A two-link arm guides the cable harness of a sliding rack drawer. This is the link that turns on the fixed frame.

- Frame pivot: a shoulder screw 5 mm across, from below, against a level seat. The shelf around the seat is 2.5 mm higher; 14.5 mm is free below it.
- Elbow: 248 mm from that pivot. The second link hangs 1 mm below this one, on a screw driven from below into this link.
- Folded, the two pivot lines stand 6.1 degrees apart at the elbow. From 46 mm outward, the second link stays beyond a line through the elbow that is 4.0 degrees from this link's pivot line.
- The harness, 6 mm thick, runs along the link and must be shielded from the other one and never chafed, for 10,000 openings.
- Load: 5 N down at the elbow, for the weight of links and harness.
- Quantity: 3,000 a year.

Stiffness in little height decides this one. A bare strip 12 mm wide and 2 thick, with 5 N at 248 mm, would see 1,240 / (6.8 x 2² / 6) = 274 MPa beside its pivot hole, beyond what mild steel bears. So one edge is folded down into a web that reaches 7 mm below the strip and runs 3 mm past the frame pivot. The same web screens the 6 mm harness.

The web reaches 6 mm below the top of the second link, so the two must fold side by side. The strip is therefore set 9 mm to one side of the elbow. That puts the web's face 2.1 degrees from the pivot line and leaves 1.9 degrees to the neighbour. The web starts 46 mm from the elbow, where this makes a gap of 1.5 mm. The flat end before it sees only 5 x 46 / 8 = 29 MPa.

The elbow hole, 4.2 mm, takes a clinch nut; the pivot hole is 5.2. The link is laser-cut from steel, folded, tumbled to remove burrs and zinc-plated.

CAD program (FreeCAD, mm):

```python
"""Rear link. The origin is the elbow, on the strip's underside; the frame pivot lies at x = 247.8, y = 9, and z is up."""

import FreeCAD as App
import Part
from FreeCAD import Vector
from math import sqrt

BEND = 1
STANDOFF_D = 4.2
LINK, LINK_W, LINK_T, LINK_SET = (248, 238), 12, 2, 9  # set: of the strip beside the elbow, for 1.5 between the webs at home
PIN_D = 5
WEB_START = 46
WEB_H = 9

length = LINK[0]
elbow_hole = STANDOFF_D

half, reach = LINK_W / 2, sqrt(length**2 - LINK_SET**2)
inside, outside, end = LINK_SET - half, LINK_SET + half, reach + 8
web = inside - BEND - LINK_T

outline = Part.makePolygon([
    Vector(x, y, 0)
    for x, y in [
        (-half, -half), (half, -half), (WEB_START - 9, inside), (end, inside),
        (end, outside), (WEB_START - 9, outside), (half, half), (-half, half),
        (-half, -half),
    ]
])
strip = Part.Face(outline).extrude(Vector(0, 0, LINK_T))
strip = strip.makeFillet(3, [e for e in strip.Edges if e.BoundBox.ZLength > LINK_T / 2])

holes = [
    Part.makeCylinder(elbow_hole / 2, LINK_T),
    Part.makeCylinder(PIN_D / 2 + 0.1, LINK_T, Vector(reach, LINK_SET, 0)),
]


def section_point(y, z):
    return Vector(WEB_START, y, z)


def bend_middle(radius):
    return section_point(inside - radius * sqrt(0.5), -BEND + radius * sqrt(0.5))


top_edge = section_point(LINK_SET - 3, LINK_T)
outer_top = section_point(inside, LINK_T)
outer_side = section_point(web, -BEND)
inner_side = section_point(web + LINK_T, -BEND)
inner_top = section_point(inside, 0)
bottom_edge = section_point(LINK_SET - 3, 0)

section = Part.Wire([
    Part.makeLine(top_edge, outer_top),
    Part.Arc(outer_top, bend_middle(BEND + LINK_T), outer_side).toShape(),
    Part.makePolygon([
        outer_side,
        section_point(web, LINK_T - WEB_H),
        section_point(web + LINK_T, LINK_T - WEB_H),
        inner_side,
    ]),
    Part.Arc(inner_side, bend_middle(BEND), inner_top).toShape(),
    Part.makePolygon([inner_top, bottom_edge, top_edge]),
])
folded_web = Part.Face(section).extrude(Vector(reach + 3 - WEB_START, 0, 0))

result = strip.cut(holes).fuse(folded_web).removeSplitter()
Part.show(result)
```
